- Links a fan tray's rear connector to two fan plugs, and moves with that connector when it lines up with the switch
- Datum: x from the centreline, y rearward from the tray's front face; mm
- Movement: 0.8 each way, sideways or in height
- Connector: 34 wide across its lugs, which end at y 96.3; 0.64 square pins at pitch 2.54, four across, rows at y 81.5 and 84.04; two 3 mm locking pegs at x ±13.2, y 92.6
- Fan headers: x ±2.5, four 0.6 pins each at pitch 2, centred on y 75.5
- Support: a screw with a 4 mm shoulder at x 0, y 66
- Fan frames on both sides leave a gap from x -6 to 6, between y 50.5 and 78.5
- 20,000 a year

The outline follows the gap between the fans. A stem 10 mm wide leaves 1 mm on each side, more than the movement asked for. Behind the frames, from y 79.5, the board widens to a 34 mm head under the connector and stops at y 96, just short of the lugs' rear faces.

It is 1.6 mm FR4, routed with 1 mm corner radii.

The connector's pegs and pins fix the head. The tail must only be carried, not held, so its hole is 5.6 mm round the 4 mm shoulder and gives 0.8 mm each way. A tight hole there would put the connector's movement into the solder joints.

Drill sizes follow the pins. A 0.64 mm square pin is 0.91 across its corners and gets a 1 mm hole; the headers' 0.6 mm pins get 0.8. The pegs snap into 3 mm holes.

CAD program (OpenSCAD, mm):

```openscad
// Interface board.

$fn = 96;

FLOAT = 0.8;
SHOULDER_D = 4;
FLOAT_HOLE = SHOULDER_D + 2 * FLOAT;
GUIDE_X = 13.2;
STANDOFF_Y = 66;
BOARD_T = 1.6;
BOARD_Y = 60.5;
STEM_W = 10;
HEAD_Y = 79.5;
HEAD_W = 34;
BOARD_END = 96;
PITCH = 2.54;
CONTACT_Y = 81.5;
CONTACT_HOLE = 1;
PEG_D = 3;
PEG_Y = 92.6;
// four-way fan headers under the stem
HEADER_X = 2.5;
HEADER_Y = 75.5;
HEADER_PITCH = 2;
HEADER_HOLE = 0.8;
SIDES = [-1, 1];
CONTACT_XS = [for (i = [0:3]) (i - 1.5) * PITCH];
HEADER_YS = [for (i = [0:3]) (i - 1.5) * HEADER_PITCH];
CORNER_R = 1;

// Rounds the inner corners, then the outer ones.
module rounded(r) {
    offset(r = r) offset(delta = -r)
        offset(r = -r) offset(delta = r)
            children();
}

module outline() {
    rounded(CORNER_R)
        polygon([
            [-STEM_W / 2, BOARD_Y],
            [STEM_W / 2, BOARD_Y],
            [STEM_W / 2, HEAD_Y],
            [HEAD_W / 2, HEAD_Y],
            [HEAD_W / 2, BOARD_END],
            [-HEAD_W / 2, BOARD_END],
            [-HEAD_W / 2, HEAD_Y],
            [-STEM_W / 2, HEAD_Y]
        ]);
}

module holes() {
    translate([0, STANDOFF_Y]) circle(d = FLOAT_HOLE);

    for (s = SIDES)
        translate([s * GUIDE_X, PEG_Y]) circle(d = PEG_D);

    for (x = CONTACT_XS, row = [0, 1])
        translate([x, CONTACT_Y + row * PITCH]) circle(d = CONTACT_HOLE);

    for (s = SIDES, y = HEADER_YS)
        translate([s * HEADER_X, HEADER_Y + y]) circle(d = HEADER_HOLE);
}

module board() {
    linear_extrude(height = BOARD_T)
        difference() {
            outline();
            holes();
        }
}

board();
```
